Two roller halves that scrub the pool turn on this shaft at 135 rpm in chlorinated water; 20,000 shafts are needed a year. Measured from the middle of the roller, 8 × 16 × 5 mm ball bearings sit at 100 to 105 mm on each side, the roller halves have holes for 3 mm cross pins at 92.5 mm left and right, and a 12-tooth pinion of module 1.5 occupies 105.1 to 121.3 mm on the right, turning the shaft through a 3 mm cross pin at 108.5 mm, with its teeth over the outer 8 mm. If the roller jams, 1.4 N m reaches the shaft through that pinion. The shaft must not wander endways, and must come out sideways for repair.

The bearings fix the diameter at 8 mm, so the question is whether 8 mm is enough where a 3 mm pin crosses it. A jam puts 1.4 N m / 9 mm = 156 N on the teeth, 166 N with their 20° pressure angle. That acts 14.8 mm outside the bearing's middle. The worst section is the hole for the roller's pin just inside that bearing, with about 130 MPa in bending; torsion adds 20 MPa. Stainless 316 bears both and resists the pool water.

The shaft is turned, cross-drilled and ground, 232 mm long. It is plain from end to end, so that it slides out through both bearings. Two clip grooves, 6 mm across at the bottom, locate it: the left one just outside its bearing, the right one just outside the pinion. No torque passes either groove.

The left end stops 3.5 mm beyond its bearing, because nothing is driven there. All three cross holes are parallel and can be drilled in one setting.

The model, in OpenSCAD:

```openscad
// Brush shaft.
//
// Built along z from the middle of the roller, with z pointing to the right, where the pinion sits.

$fn = 96;
eps = 0.01;

SIDES = [-1, 1];
FACE = 8.0;
SHAFT_D = 8.0;
SHAFT_END = 123.6;
BRUSH_END = 108.5;
PIN_D = 3.0;
HUB_PIN_X = 92.5;
PINION_PIN_X = 108.5;
PINION_X = 105.1;
PINION_HUB = 8.2;
CLIP_X = PINION_X + PINION_HUB + FACE + 0.3;
CLIP_GROOVE = 6.0;
CLIP_SLOT = 0.75;
SHAFT_CHAMFER = 0.5;

// A round bar along z between its two ends, with both rims chamfered.
module bar(d, ends, c) {
    r = d / 2;
    rotate_extrude()
        polygon([
            [0, ends[0]],
            [r - c, ends[0]],
            [r, ends[0] + c],
            [r, ends[1] - c],
            [r - c, ends[1]],
            [0, ends[1]]
        ]);
}

// The ring that cuts a clip's groove, from z = 0 up.
module clip_ring() {
    difference() {
        cylinder(d = SHAFT_D + 1, h = CLIP_SLOT);
        translate([0, 0, -eps])
            cylinder(d = CLIP_GROOVE, h = CLIP_SLOT + 2 * eps);
    }
}

module shaft(ends, clips, holes) {
    difference() {
        bar(SHAFT_D, ends, SHAFT_CHAMFER);
        for (i = [0, 1])
            translate([0, 0, clips[i] + min(SIDES[i], 0) * CLIP_SLOT])
                clip_ring();
        for (hole = holes)
            translate([0, 0, hole[0]])
                rotate([0, 90, 0])
                    cylinder(d = hole[1], h = 10, center = true);
    }
}

shaft(
    ends = [-BRUSH_END, SHAFT_END],
    clips = [-PINION_X, CLIP_X],
    holes = [[-HUB_PIN_X, PIN_D], [HUB_PIN_X, PIN_D], [PINION_PIN_X, PIN_D]]
);
```
